- Job: close the mouth of a rubber squeeze bulb, lead its suction into a valve below, and carry the one-way valve that lets squeezed air out.
- Datum: the rim of the neck it rests on, bore 37.8 mm, outside 43 mm. Heights are positive towards the bulb.
- Locking ring: bore 41.5 mm; its lip stands at 3.5 and squeezes the bulb's flange, 2.4 mm thick, to 2.0 mm.
- Bulb mouth: 32.8 mm bore, 5 mm deep.
- Valve socket on the axis: 16.4 mm bore, floor at −14. A 16 × 2 O-ring lies in a 19.4 mm gland from −10.7 to −8.
- Neck floor at −6, with a 16.6 mm hole on the axis and four 3 mm holes, 15.3 mm off it, through which the squeezed air leaves.
- One-way valve: rubber umbrella, 9.4 mm across, sealing on the underside. Its 2.4 mm stem grips 1.5 mm of wall.
- Airtight at 10 kPa. Number a year: 50,000.

The lip at 3.5 less 2.0 mm of rubber leaves 1.5 mm for a flange, which is also what the umbrella's stem grips. The flange is 41 mm across and rests on the neck's rim.

A collar of 33.2 mm stands in the bulb's mouth and stretches it slightly, so the rubber cannot fold inwards when the ring tightens. Below, a 16.2 mm tube enters the socket. It leaves 1.6 mm for the 2 mm O-ring, a squeeze of 20%. A tapered end leads it through the ring, and at 12.5 mm long it stops 1.5 mm short of the floor.

The umbrella must fit between tube and neck, so its hole lies 13.1 mm off the axis. It then spans 8.4 to 17.8 mm, clear of both. Four ports of 1.4 mm open under its rim.

It is moulded in PP and parted at the flange's edge, so no parting line crosses the tube or the umbrella's seat.

CAD program (CadQuery, mm):

```python
"""Spigot."""

import cadquery as cq

SPIGOT_R = 8.1
SPIGOT_L = 12.5
FLANGE_R = 20.5
FLANGE_T = 1.5
BULB_MOUTH_R = 16.4
EXHAUST_Y = 13.1
UMBRELLA_STEM_R = 1.2
VALVE_WALL = 1.5

# Its collar stretches the bulb's mouth, and its tube plugs into the valve
collar, bore = BULB_MOUTH_R + 0.2, SPIGOT_R - VALVE_WALL
spigot = (
    cq.Workplane("XZ")
    .polyline([
        (bore + 0.1, -SPIGOT_L), (SPIGOT_R - 0.5, -SPIGOT_L), (SPIGOT_R, 1.5 - SPIGOT_L), (SPIGOT_R + 0.1, 0),
        (FLANGE_R, 0), (FLANGE_R, FLANGE_T), (collar, FLANGE_T), (collar - 0.1, 5.5), (collar - 0.6, 6.5),
        (collar - 1.4, 6.5), (collar - 1.5, FLANGE_T), (bore - 0.1, FLANGE_T),
    ])
    .close()
    .revolve(360, (0, 0), (0, 1))
    .edges("%CIRCLE")
    .edges(cq.selectors.RadiusNthSelector(0))  # the bore's upper rim
    .fillet(1)
)

# the umbrella's stem, and four ports under its rim
holes = (
    cq.Workplane("XY", origin=(0, EXHAUST_Y, 0))
    .circle(UMBRELLA_STEM_R)
    .rarray(5.4, 2.4, 2, 2)
    .circle(0.7)
    .extrude(FLANGE_T)
)

result = spigot.cut(holes)
```
